Tools bolt to this carriage plate, which also covers two belt tensioners. 300 a year. Datum: middle of its underside, 2 mm above the beam.

- Length 200 mm along y. Six M6 threads on top at x = ±22.5, y = -45, 0 and 45. Top no higher than z = 18.
- Below, a saddle neck 20 mm wide and 134 mm long reaches up to z = 8. It has M5 threads on its centreline at y = ±23 and ±49, for M5 x 12 cap screws that must lie below the top.
- A tensioner at each end, 20 mm wide, reaches z = 7.9. From y = 70 to 90 it is 35 mm wide, with 5 mm fillets in the corners of its outer step. It slides 3 mm in and 2 mm out, and its outer end pushes up with 80 N.
- An M4 screw from -x must lock each at y = ±80, z = 5.95.
- A switch flag on the -x side: two M4 threads at y = ±10.
- Load 15 kg, thrust 335 N.

The underside decides the thickness. A groove 20.1 mm wide and 8 mm deep fits over the neck and runs to both ends, where it guides the tensioners. With 18 mm of plate, 10 mm stays above it. That sinks the M5 heads 1.5 mm below the top and leaves 3.5 mm under them.

The M6 threads lie beside the groove, in full thickness, so they can be 11 mm deep and still blind, which keeps chips and dust out of the guide. A width of 64 mm leaves 9.5 mm from their centres to the edge.

For the tensioners' wide part the groove opens into pockets 35.2 mm wide, from y = 64 to 97. They leave 3 mm beyond its travel inward, and outward 5 mm, which its fillets need. The wall beside each pocket is 14.4 mm thick and holds the lock screw's thread.

I mill it from 6061-T6 flat bar on both faces, drill the side holes in a jig and anodise it black.

CAD program (CadQuery, mm):

```python
"""Plate. Origin in the middle of the underside."""

import math
import cadquery as cq

M4, M5, M6 = 4, 5, 6
PITCH = {M4: 0.7, M5: 0.8, M6: 1.0}
CLEAR = {M4: 4.5, M5: 5.5}
DRILL_POINT = 140
RUN_OUT = 3  # pitches drilled past a blind thread
LEAD_IN = 0.5
PLATE_LENGTH, PLATE_WIDTH, PLATE_THICK, PLATE_CORNER, PLATE_Z = 200, 64, 18, 4, 62
LOAD_HOLES = 45  # M6 on a square grid
PLATE_SCREW_Y, PLATE_BORE = (-49, -23, 23, 49), 9.5
LOAD_THREAD, PLATE_BORE_DEPTH = 11, 6.5
NECK, NECK_TOP, SLIDE_PLAY = 20, 70, 0.1
FLAG_Y, FLAG_THREAD = (-10, 10), 8  # two M4 in the far side, for the flag of the customer's limit switches
WING_WIDTH = 35
CRADLE_TOP = 66
WING_POCKET_Y, WING_POCKET_CORNER = (64, 97), 3.5
SLIDER_TOP = NECK_TOP - SLIDE_PLAY
LOCK_Y, LOCK_Z = 80, (CRADLE_TOP + SLIDER_TOP) / 2  # bears on the middle of the slider's wing
SIDES = (-1, 1)
LOAD_SCREWS = [(s * LOAD_HOLES / 2, k * LOAD_HOLES) for s in SIDES for k in (-1, 0, 1)]


def tan(degrees):
    return math.tan(math.radians(degrees))


def blind_thread(d, depth):
    """A blind tapped hole from z = 0 downward: thread, run-out and drill point."""
    core, floor = (d - PITCH[d]) / 2, depth + RUN_OUT * PITCH[d]
    return (
        cq.Workplane("XZ")
        .polyline([(0, 0), (0, -floor - core / tan(DRILL_POINT / 2)), (core, -floor), (core, -depth), (d / 2, -depth), (d / 2, 0)])
        .close()
        .revolve(360, (0, 0), (0, 1))
    )


near, far = WING_POCKET_Y
plate = (
    cq.Workplane("XY")
    .rect(PLATE_WIDTH, PLATE_LENGTH)
    .extrude(PLATE_THICK)
    .edges("|Z")
    .fillet(PLATE_CORNER)
)

# Groove for the saddle's neck and the tensioners
neck = cq.Workplane("XY").rect(NECK + SLIDE_PLAY, PLATE_LENGTH).extrude(NECK_TOP - PLATE_Z)
pockets = (
    cq.Workplane("XY")
    .pushPoints([(0, end * (near + far) / 2) for end in SIDES])
    .rect(WING_WIDTH + 2 * SLIDE_PLAY, far - near)
    .extrude(NECK_TOP - PLATE_Z)
    .edges("|Z")
    .fillet(WING_POCKET_CORNER)
)
plate = plate.cut(neck.union(pockets))
plate = plate.faces("<Z or >Z").edges().chamfer(LEAD_IN)

plate = (
    plate.faces(">Z")
    .workplane(origin=(0, 0, PLATE_THICK))
    .pushPoints([(0, y) for y in PLATE_SCREW_Y])
    .cboreHole(CLEAR[M5], PLATE_BORE, PLATE_BORE_DEPTH)
)

load_thread = blind_thread(M6, LOAD_THREAD)
for x, y in LOAD_SCREWS:
    plate = plate.cut(load_thread.translate((x, y, PLATE_THICK)))

locks = (
    cq.Workplane("YZ")
    .pushPoints([(end * LOCK_Y, LOCK_Z - PLATE_Z) for end in SIDES])
    .circle(M4 / 2)
    .extrude(-PLATE_WIDTH / 2)
)
plate = plate.cut(locks)

flag_thread = blind_thread(M4, FLAG_THREAD).rotate((0, 0, 0), (0, 1, 0), -90)
for y in FLAG_Y:
    plate = plate.cut(flag_thread.translate((-PLATE_WIDTH / 2, y, PLATE_THICK / 2)))

result = plate
```
